Gloved fingers turn this collar with about 100 N mm to lock a tubing hub onto the male Luer outlet of a disposable manifold, which itself stays still; the collar must spin freely until then, stay on for good, and bear a 35 N pull toward the tip. Measured back from the tip, the polycarbonate outlet has a 6% cone to 7.7 mm, a ramp up to a 5.5 mm ridge with a square rear face at 10.2 mm, a 4.9 mm stem, a 5.5 mm journal from 14.3 to 15.9 mm and a flange at 17.7 mm, and a valve handle sweeps 6.2 mm above the axis. The hub's lugs are 7.73 to 7.83 mm across, right-hand, two-start, of 5 mm lead; the mating thread should be 7.0 mm at the crests and 8.0 to 8.1 mm at the root, and end 2.1 mm or more behind the tip. Yearly need: 500,000.

Staying on and spinning freely both fall to one full ring inside the collar. Its 5.1 mm bore runs on the 4.9 mm stem and catches the 5.5 mm ridge by 0.2 mm all round. Over 3.3 mm², 35 N presses with 11 MPa. Snapping on stretches the ring by up to 8% once, which polypropylene bears.

Ahead of the ring, a 12° cone meets the ridge first. Its wedging holds the collar against loosening, and a square face stops it after 0.2 mm. A rear bore of about 5.75 mm rides on the journal.

At 14 mm long, the collar leaves 2.3 mm of tip showing and 1.4 mm of slide. Twenty ribs, 10.5 mm across, give grip and pass under the handle. They also hold the moulding while its threaded core unscrews.

That core, as the moulding shop builds it, needs more diameter for a 2.5 mm pitch. The root therefore widens from 8.0 to 8.35 mm at the mouth, past the 8.1 mm asked, where no lug touches.

The part in CadQuery (millimetres):

```python
"""Lock collar: the origin is on its rear face, 16.3 mm behind the outlet's tip when the collar is forward, and z points to the tip.

TIP_X, RIDGE_X and COLLAR_X are measured along the manifold, from midway between its two valves.
"""

from math import radians, tan
import cadquery as cq

CORE_DRAFT = 0.5
CORE_SLOPE = tan(radians(CORE_DRAFT))
EDGE = 0.4
BREAK = 0.2
RUNNING = 0.2
CONE_L = 7.7
THREAD_D = 8  # the root of the collar's thread, at its floor; the crests are 7.0 throughout
THREAD_MOUTH_D = 8.35  # the root, which no lug touches, widens to what the unscrewing core needs for this pitch
VALVE_PITCH = 31
VALVES = (-VALVE_PITCH / 2, VALVE_PITCH / 2)
OUTLET_L = 26.9
TIP_X = VALVES[1] + OUTLET_L
TUBE_D = 4.9
RIDGE_D, RIDGE_LAND, RIDGE_RAMP = 5.5, 0.5, 2  # ridge that retains the collar
RIDGE_X = TIP_X - CONE_L - RIDGE_RAMP - RIDGE_LAND
COLLAR_D, COLLAR_L, COLLAR_SETBACK = 9.9, 14, 2.3
GRIP_D, GRIP_L, GRIP_W, GRIP_BEVEL, GRIP_RIBS = 10.5, 9, 0.9, 0.5, 20
THREAD_L = 6.6  # from the mouth to the floor; the thread is moulded, and drawn plain
LIP_D, LIP_LAND, LIP_RAMP = TUBE_D + RUNNING, 0.8, 1  # a full ring that runs on the stem and catches behind the ridge
BRAKE_ANGLE, BRAKE_RUN = 12, 0.2  # a cone before the lip: tightening draws it onto the ridge, this far at most
COLLAR_X = TIP_X - COLLAR_SETBACK - COLLAR_L
CATCH_Z = RIDGE_X - BRAKE_RUN - COLLAR_X  # the lip's square face


def turned(*outline):
    """A solid of revolution about z, from (radius, z) corners."""
    return cq.Workplane("XZ").polyline(outline).close().revolve(360, (0, 0, 0), (0, 1, 0))


def collar_bore():
    """From the rear: guide bore, lead-in, lip, brake cone, and the Luer lock thread's room."""
    guide, lip, root = (RIDGE_D + RUNNING) / 2, LIP_D / 2, THREAD_MOUTH_D / 2
    lead_in, floor, brake = CATCH_Z - LIP_LAND - LIP_RAMP, COLLAR_L - THREAD_L, tan(radians(BRAKE_ANGLE))
    catch = RIDGE_D / 2 - BRAKE_RUN * brake
    bore = turned((0, 0), (guide + lead_in * CORE_SLOPE, 0), (guide, lead_in), (lip, CATCH_Z - LIP_LAND), (lip, CATCH_Z),
                  (catch, CATCH_Z), (catch + (floor - CATCH_Z) * brake, floor), (THREAD_D / 2, floor),
                  (root, COLLAR_L - BREAK), (root + BREAK / 2, COLLAR_L), (0, COLLAR_L))
    return (
        bore.edges("%CIRCLE")
        .filter(lambda e: abs(e.radius() - THREAD_D / 2) < 1e-4)
        .fillet(EDGE)
    )


def collar_blank():
    """The lock collar's outside, which narrows toward the mouth."""
    r = COLLAR_D / 2
    rear, front = (r + (GRIP_L - z) * CORE_SLOPE for z in (GRIP_BEVEL, COLLAR_L))
    # Grip ribs, bevelled in front; they also hold it while the core unscrews
    ribs = (
        cq.Workplane("XY", origin=(0, 0, GRIP_BEVEL))
        .polarArray((GRIP_D - GRIP_W) / 2, 0, 360, GRIP_RIBS)
        .circle(GRIP_W / 2)
        .extrude(GRIP_L, taper=CORE_DRAFT)
        .intersect(turned((0, 0), (r + GRIP_L, 0), (r - GRIP_BEVEL, GRIP_L + GRIP_BEVEL), (0, GRIP_L + GRIP_BEVEL)))
    )
    body = turned((0, 0), (rear - EDGE, 0), (rear, GRIP_BEVEL), (front, COLLAR_L - BREAK), (front - BREAK, COLLAR_L), (0, COLLAR_L))
    return body.union(ribs)


result = collar_blank().cut(collar_bore())
```
